This carriage takes both heads of a disk drive across 80 tracks, 0.1875 mm apart. Datum: lower head's centre, with z 0 at the shafts' axes; x points away from the spindle.

- Shafts: 2.47 mm, along x, at y -10 and 16; ends held in front of x 33.8.
- Lower head: on a gimbal, base 6 x 7 at z -1.1, bonded by its rim; it must rock. Its coil hangs 0.7 below the base; its leads, 1.5 thick, run back along y 0.
- Upper head's hinge: flat seat at z 6.2; two M2 screws at x 54.8, y ±4.5.
- Drive band: lies along y 23, screwed at x 28, z 0.1; passes round the rear corner to a spring hooked at (60, -3, 1.2).
- Sensor flag: x 38.9 to 41.9, out to y -19.5, z 2.0 to 3.4.
- Stop screw: meets it at x 61.9, y -5.2, z 1.4.
- Under the disk, in front of x 24.6: between z -4 and 0, and within y ±6.2.
- Floor: top at z -2.8, with a slot within y ±6.2 that reaches back to x 41.6; the carriage runs back 15 mm from the datum.
- Pull 0.8 N; 5 to 50 °C; band screw to head must not grow by 0.05 mm.
- 300,000 a year.

Heat picks the material. The head sits 28 mm from the band's screw. Over 45 K, ABS would grow about 0.10 mm; PPS with 40% glass grows about 0.03 mm. It also moulds all these seats in one shot.

Two shafts with close bores would bind, so only the far one guides. Two lugs, 25.4 mm apart over their outer faces, are drilled and reamed in line to 2.5 mm after moulding, since moulded holes would not line up that well. On the near shaft an open fork with a 2.6 mm gap just keeps the carriage level. Its jaws are staggered along the shaft, so the mould opens without a side core. The hole for the band's screw is drilled after moulding too.

A platform 2.5 mm thick reaches under the disk. The gimbal's rim is bonded round a hollow 1 mm deep, which clears the coil by 0.3 mm, with a small pivot in the middle on which the head rocks.

The band's corner is rounded to 1.5 mm, so that the foil is not creased. The hinge seat is cored from below to side walls of 1.1 to 1.8 mm. Its roof stays 3.2 mm thick, to hold brass inserts for its screws, which are slackened to align the upper head.

CAD program (FreeCAD, mm):

```python
"""Carriage, in the whole drive's coordinates: the brief's datum lies at x -82.56, y 1.5, z 15.2, with its axes the same way."""

import math
import FreeCAD as App
import Part
from FreeCAD import Vector

SIDES = (-1, 1)  # near, far
EYE_D = 1.3  # for a spring's hook
AXIS, SPINDLE_X = 1.5, -106.5  # spindle and heads lie on y = AXIS
HOLES_X = SPINDLE_X + 31
DISK_EDGE = HOLES_X + 17.5
TRACK_00, TRACK_PITCH, STEP_ANGLE = (39.5, 38), 0.1875, 1.8  # track 00 on side 0, underneath, and on side 1
SEEK, OVERRUN, INNER_OVERRUN = 79 * TRACK_PITCH, 0.2, 0.6  # the outer stop is set by a screw, the inner one is fixed
HEAD_X = SPINDLE_X + sum(TRACK_00) / 2 - SEEK
REAR_WALL_X = -2.8
SHAFT_Y = (-8.5, 17.5)
SHAFT_Z = 15.2
BORE = 2.5
FORK_GAP, JAW_W, JAW_STEP = 2.6, 2.5, 3.5  # an open fork on the near shaft only keeps it level; its jaws are staggered for the mould
HOLDER_X = -51.3
HOLDER_W = 5
STOPPER_X, STOPPER_L = REAR_WALL_X + 0.1, 3  # a set screw, sunk in the rear wall
BUMPER_X = STOPPER_X - STOPPER_L - SEEK - OVERRUN
CARRIAGE_Z, DECK_TOP, FRAME_TOP, LUG_L = 12.8, 14.4, 17.6, 3.5
PLATFORM_X, PLATFORM_HALF, PLATFORM_Z = (-89, -72, -57), (5.7, 4.5), (11.6, 14.1)
FRONT_LUG_X, CARRIAGE_REAR, SEAT_X, SEAT_Y = HOLDER_X + HOLDER_W / 2 + INNER_OVERRUN, -22.8, (-31.3, -24.8), (-5.8, 11)
FLAG_X, FLAG_Y, FLAG_Z = (-43.7, -40.7), -18, (17.2, 18.6)
DRAFT = 0.5
HEAD_BASE, HEAD_CABLE, LEAD_X, LEAD_Z = (6, 7), 1.5, DISK_EDGE + 5, 12.8  # the lower head's leads stay sunk under the disk
GIMBAL_RIM, GIMBAL_ROOM, PIVOT_D = 0.8, 1, 0.8  # each gimbal is bonded by its rim over a hollow, and rocks on a pivot
HINGE = (-32.5, AXIS, 21.45)
LEAF_T = 0.12
SEAT_TOP, SEAT_ROOF = HINGE[2] - LEAF_T / 2, 18.2
CLAMP_SCREWS, INSERT = [(-27.8, AXIS + s * 4.5) for s in SIDES], (3, 3)  # slackened from above, to align side 1 in the finished drive
STEPPER = (-33, 30.5)
BAND_T = 0.025
BAND_Z = 15.3
BAND_CORNER = 1.5
BAND_EYE = (-2.2, 2, 4.5)
BAND_PILOT = 1.35
CAPSTAN_D = round(TRACK_PITCH * 360 / STEP_ANGLE / math.pi - BAND_T, 2)  # one step is one track
BAND_R = CAPSTAN_D / 2
RAIL_FACE = STEPPER[1] - BAND_R - BAND_T
BAND_SCREW_X = -54.5
END_PLATE_T = 0.5
BAND_SPRING_X, BAND_SPRING_Y, BAND_SPRING_Z = CARRIAGE_REAR + BAND_T + END_PLATE_T / 2, 0, 16.4


def block(xs, ys, zs):
    """A box between three pairs of coordinates."""
    return Part.makeBox(xs[1] - xs[0], ys[1] - ys[0], zs[1] - zs[0], Vector(xs[0], ys[0], zs[0]))


def prism(points, zs):
    """An upright prism on a polygon."""
    corners = [Vector(x, y, zs[0]) for x, y in points]
    return Part.Face(Part.makePolygon(corners + corners[:1])).extrude(Vector(0, 0, zs[1] - zs[0]))


def drafted(points, zs):
    """A prism whose sides lean in by DRAFT.

    The points run counterclockwise; a third value rounds an outer corner. Inner corners open into cones.
    """
    up = Vector(0, 0, zs[1] - zs[0])
    lean = up.z * math.tan(math.radians(DRAFT))
    corners = [Vector(p[0], p[1], zs[0]) for p in points]
    inward = [Vector(0, 0, 1).cross(b - a).normalize() for a, b in zip(corners, corners[1:] + corners[:1])]

    feet, heads, cones = [], [], {}
    for i, corner in enumerate(corners):
        before, after = inward[i - 1], inward[i]
        radius = points[i][2] if len(points[i]) > 2 else 0
        turn = math.degrees(math.atan2(before.cross(after).z, before.dot(after)))
        miter = (before + after) * (1 / (1 + before.dot(after)))
        if turn > 0 and radius == 0:
            feet.append((corner, corner))
            heads.append((corner + up + miter * lean,) * 2)
        else:
            centre = corner + miter * radius
            feet.append([centre - n * radius for n in (before, after)])
            heads.append([centre + up + n * (lean - radius) for n in (before, after)])
            slant = Part.makeLine(feet[i][0], heads[i][0])
            cones[i] = slant.revolve(centre, Vector(0, 0, turn), abs(turn))

    # faces in order around the outline, so that their rims chain into wires
    faces = []
    for i in range(len(corners)):
        j = (i + 1) % len(corners)
        if i in cones:
            faces.append(cones[i])
        outline = [feet[i][1], feet[j][0], heads[j][0], heads[i][1], feet[i][1]]
        faces.append(Part.Face(Part.makePolygon(outline)))

    ends = []
    for z in zs:
        rim = [
            e for f in faces for e in f.Edges
            if not e.Degenerated and all(abs(v.Z - z) < 1e-6 for v in e.Vertexes)
        ]
        ends.append(Part.Face(Part.Wire(rim)))
    return Part.makeSolid(Part.makeShell(faces + ends))


def rectangle(xs, ys):
    return [(xs[0], ys[0]), (xs[1], ys[0]), (xs[1], ys[1]), (xs[0], ys[1])]


def uprights(shape):
    return [e for e in shape.Edges if abs(e.Vertexes[0].Z - e.Vertexes[-1].Z) > 0.1]


def about(middle, half):
    return middle - half, middle + half


wide, neck = (about(AXIS, h) for h in PLATFORM_HALF)
rail, rear_lug = RAIL_FACE - 2.4, CARRIAGE_REAR - LUG_L

# platform of the lower head
carriage = prism([
    (PLATFORM_X[0], wide[0]), (PLATFORM_X[1] - 1, wide[0]), (PLATFORM_X[1], neck[0]), (PLATFORM_X[2], neck[0]),
    (PLATFORM_X[2], neck[1]), (PLATFORM_X[1], neck[1]), (PLATFORM_X[1] - 1, wide[1]), (PLATFORM_X[0], wide[1]),
], PLATFORM_Z)
carriage = carriage.makeFillet(0.5, [e for e in uprights(carriage) if e.CenterOfMass.x < PLATFORM_X[0] + 0.1])

# the hollow behind the head, with its pivot
pivot = Part.makeCylinder(PIVOT_D / 2, GIMBAL_ROOM, Vector(HEAD_X, AXIS, PLATFORM_Z[1] - GIMBAL_ROOM))
hollow = block(
    about(HEAD_X, HEAD_BASE[0] / 2 - GIMBAL_RIM),
    about(AXIS, HEAD_BASE[1] / 2 - GIMBAL_RIM),
    (PLATFORM_Z[1] - GIMBAL_ROOM, PLATFORM_Z[1]),
)
hollow = hollow.makeFillet(0.5, uprights(hollow)).cut(pivot)
carriage = carriage.cut(hollow)

# deck
deck = prism([
    (PLATFORM_X[2], neck[0]), (FRONT_LUG_X, SEAT_Y[0] + 1), (SEAT_X[0] + 1, SEAT_Y[0] + 1), (SEAT_X[0] + 1, SEAT_Y[1] - 1),
    (FRONT_LUG_X + 1, SEAT_Y[1] - 1), (FRONT_LUG_X + 1, neck[1] + 1.5), (PLATFORM_X[2], neck[1]),
], (CARRIAGE_Z, DECK_TOP))
carriage = carriage.fuse(deck)

# groove for the lower head's leads
groove = block((HEAD_X + HEAD_BASE[0] / 2, LEAD_X), about(AXIS, HEAD_CABLE / 2 + 0.1), (LEAD_Z, DECK_TOP))
groove = groove.makeFillet(0.4, uprights(groove))
carriage = carriage.cut(groove)

# frame: front lug, band rail, rear lug
frame = drafted([
    (FRONT_LUG_X, 8),
    (FRONT_LUG_X + LUG_L, 8),
    (FRONT_LUG_X + LUG_L, rail),
    (rear_lug, rail),
    (rear_lug, SEAT_Y[1] - 1),
    (SEAT_X[1], SEAT_Y[1] - 1),
    (SEAT_X[1], 14.3),
    (CARRIAGE_REAR, 14.3),
    (CARRIAGE_REAR, RAIL_FACE, BAND_CORNER),
    (rear_lug, RAIL_FACE),
    (rear_lug - 1, RAIL_FACE - 0.5),
    (BAND_SCREW_X + 4, RAIL_FACE - 0.5),
    (BAND_SCREW_X + 3, RAIL_FACE),
    (BAND_SCREW_X + BAND_EYE[0], RAIL_FACE),
    (BAND_SCREW_X + BAND_EYE[0], RAIL_FACE - 3.5),
    (FRONT_LUG_X, RAIL_FACE - 3.5),
], (CARRIAGE_Z, FRAME_TOP))
carriage = carriage.fuse(frame)

# the fork's jaws
for x, zs in (
    (SEAT_X[0], (CARRIAGE_Z, SHAFT_Z - FORK_GAP / 2)),
    (SEAT_X[0] + JAW_STEP, (SHAFT_Z + FORK_GAP / 2, FRAME_TOP)),
):
    jaw = block((x, x + JAW_W), (SHAFT_Y[0] - 2.7, SEAT_Y[0] + 1), zs)
    jaw = jaw.makeFillet(0.5, [e for e in uprights(jaw) if e.CenterOfMass.y < SHAFT_Y[0]])
    carriage = carriage.fuse(jaw)

# near wall, with the bumper that meets the stopper
near_wall = drafted([
    (FLAG_X[0] - 1, SEAT_Y[0]), (BUMPER_X, SEAT_Y[0]), (BUMPER_X, SEAT_Y[0] + 3), (SEAT_X[1], SEAT_Y[0] + 3),
    (SEAT_X[1], SEAT_Y[0] + 1.2), (SEAT_X[0] + 1, SEAT_Y[0] + 1.2), (SEAT_X[0] + 1, SEAT_Y[0] + 1.8), (FLAG_X[0] - 1, SEAT_Y[0] + 1.8),
], (CARRIAGE_Z, FLAG_Z[1]))
carriage = carriage.fuse(near_wall)

# track 00 flag
flag = block(FLAG_X, (FLAG_Y, SEAT_Y[0] + 1), FLAG_Z)
flag = flag.makeFillet(0.3, uprights(flag))
carriage = carriage.fuse(flag)

# seat of the head arm, cored from underneath
seat = drafted(rectangle((SEAT_X[0], SEAT_X[1] + 0.1), SEAT_Y), (CARRIAGE_Z, SEAT_TOP))
core = drafted(
    rectangle((SEAT_X[0] + 1.6, SEAT_X[1] + 0.3), (SEAT_Y[0] + 1.1, SEAT_Y[1] - 1.8)),
    (CARRIAGE_Z, SEAT_ROOF),
)
carriage = carriage.fuse(seat).cut(core)
for x, y in CLAMP_SCREWS:
    carriage = carriage.cut(Part.makeCylinder(INSERT[0] / 2, SEAT_TOP - SEAT_ROOF, Vector(x, y, SEAT_ROOF)))

# eye for the band spring
eye_hole = Part.makeCylinder(EYE_D / 2, 1.2, Vector(BAND_SPRING_X, BAND_SPRING_Y - 1.5, BAND_SPRING_Z - 0.6))
eye = block(about(BAND_SPRING_X, 1.6), (SEAT_Y[0] + 2, BAND_SPRING_Y), about(BAND_SPRING_Z, 0.6))
eye = eye.makeFillet(0.8, uprights(eye)).cut(eye_hole)
carriage = carriage.fuse(eye)

# bore for the far shaft, and pilot hole for the band's screw
bore = Part.makeCylinder(
    BORE / 2, CARRIAGE_REAR - FRONT_LUG_X + 2, Vector(FRONT_LUG_X - 1, SHAFT_Y[1], SHAFT_Z), Vector(1, 0, 0)
)
pilot = Part.makeCylinder(BAND_PILOT / 2, 5, Vector(BAND_SCREW_X, RAIL_FACE + 1, BAND_Z), Vector(0, -1, 0))
carriage = carriage.cut(bore).cut(pilot)

result = carriage.removeSplitter()
Part.show(result)
```
